- Gives the battery hood of a site crane something firm to latch to.
- Datum: the front face of a 10 mm steel cross wall, 688 mm above the floor. The underside of the 2 mm hood skin lies at that height. So does the wall's top edge, except within 92 mm of the crane's centre line, where the wall stands 45 mm higher.
- Forward of the wall, a fixed cover level with the hood takes the first 38 mm. The hood starts at 40 mm, runs level to 126 mm, then falls at 15.9°.
- Its M8 hand screw goes in square to the slope, 32 mm down from the knee and 85 mm to the left of the crane's centre line. The nut needs a flat seat on the underside.
- Take 250 N of pull at the screw, square to the skin.
- Batteries lie well below. Damp air. One per crane, 150 a year.

The latch point hangs in the air about 157 mm from the nearest structure, so the part is a cantilever that follows the hood. I cut a strip 44 mm wide from 6 mm S235 and give it one bend of 15.9°, with a 10 mm inside radius. The hood then lies flat on it on both sides of the knee, and the hand screw clamps skin to steel without denting the skin.

The pull is square to the slope, so its lever at the wall is 153 mm, and 250 N makes 38 N m. The strip's section modulus is 44 × 6² / 6 = 264 mm³, so the stress is about 145 MPa, below the 235 of mild steel. A 4 mm strip would see 326 MPa and bend.

The sloping leg runs 48 mm down from the knee, 16 mm past the middle of the 9 mm screw hole, so the nut has room to be welded on below. The other end is cut square for its weld to the wall.

CAD program (FreeCAD, mm):

```python
"""Latch bar, drawn in the crane's coordinates: x runs to the rear from the front axle, y to the right from the centre line, z up from the floor.
The brief's datum, the wall's front face at the height of the skin's underside, lies at x = 546, z = 688."""

import math
import FreeCAD as App
import Part
from FreeCAD import Vector

CLEAR = {3: 3.4, 4: 4.5, 5: 5.5, 6: 6.6, 8: 9, 10: 11, 12: 13.5, 16: 17.5, 20: 22}
SIDE_T = 6
MID_X = 546
SKIN_T = 2
HOOD_TOP = 690
HOOD_KNEE_X = 420
HOOD_BROW = (283, 651)
LATCH_AT = (32, -85)


def sin(a):
    return math.sin(math.radians(a))


def cos(a):
    return math.cos(math.radians(a))


def tan(a):
    return math.tan(math.radians(a))


def polar(r, a, about=(0, 0)):
    return about[0] + r * cos(a), about[1] + r * sin(a)


BROW_SLOPE = math.degrees(math.atan2(HOOD_TOP - HOOD_BROW[1], HOOD_KNEE_X - HOOD_BROW[0]))
LATCH = App.Placement(Vector(HOOD_KNEE_X, LATCH_AT[1], HOOD_TOP), App.Rotation(Vector(0, 1, 0), -BROW_SLOPE)) * App.Placement(Vector(-LATCH_AT[0], 0, 0), App.Rotation())

top, knee = HOOD_TOP - SKIN_T, HOOD_KNEE_X + SKIN_T * tan(BROW_SLOPE / 2)

# Both arcs of the bend share one centre; the inner radius is 10
inner, outer = 10, 10 + SIDE_T
centre = (knee + outer * tan(BROW_SLOPE / 2), top - outer)
tip = polar(LATCH_AT[0] + 16, 180 + BROW_SLOPE, (knee, top))
section = [
    (MID_X, top),
    polar(outer, 90, centre),
    polar(outer, 90 + BROW_SLOPE / 2, centre),
    polar(outer, 90 + BROW_SLOPE, centre),
    tip,
    polar(SIDE_T, 270 + BROW_SLOPE, tip),
    polar(inner, 90 + BROW_SLOPE, centre),
    polar(inner, 90 + BROW_SLOPE / 2, centre),
    polar(inner, 90, centre),
    (MID_X, top - SIDE_T),
]
p = [Vector(x, LATCH_AT[1] - 22, z) for x, z in section]
wire = Part.Wire([
    Part.LineSegment(p[0], p[1]).toShape(),
    Part.Arc(p[1], p[2], p[3]).toShape(),
    Part.LineSegment(p[3], p[4]).toShape(),
    Part.LineSegment(p[4], p[5]).toShape(),
    Part.LineSegment(p[5], p[6]).toShape(),
    Part.Arc(p[6], p[7], p[8]).toShape(),
    Part.LineSegment(p[8], p[9]).toShape(),
    Part.LineSegment(p[9], p[0]).toShape(),
])
bar = Part.Face(wire).extrude(Vector(0, 2 * 22, 0))

# The drill runs 1 mm past the underside
depth = SKIN_T + SIDE_T + 1
drill = Part.makeCylinder(CLEAR[8] / 2, depth, Vector(0, 0, -depth))
bar = bar.cut(drill.transformed(LATCH.toMatrix()))

result = bar
Part.show(result)
```
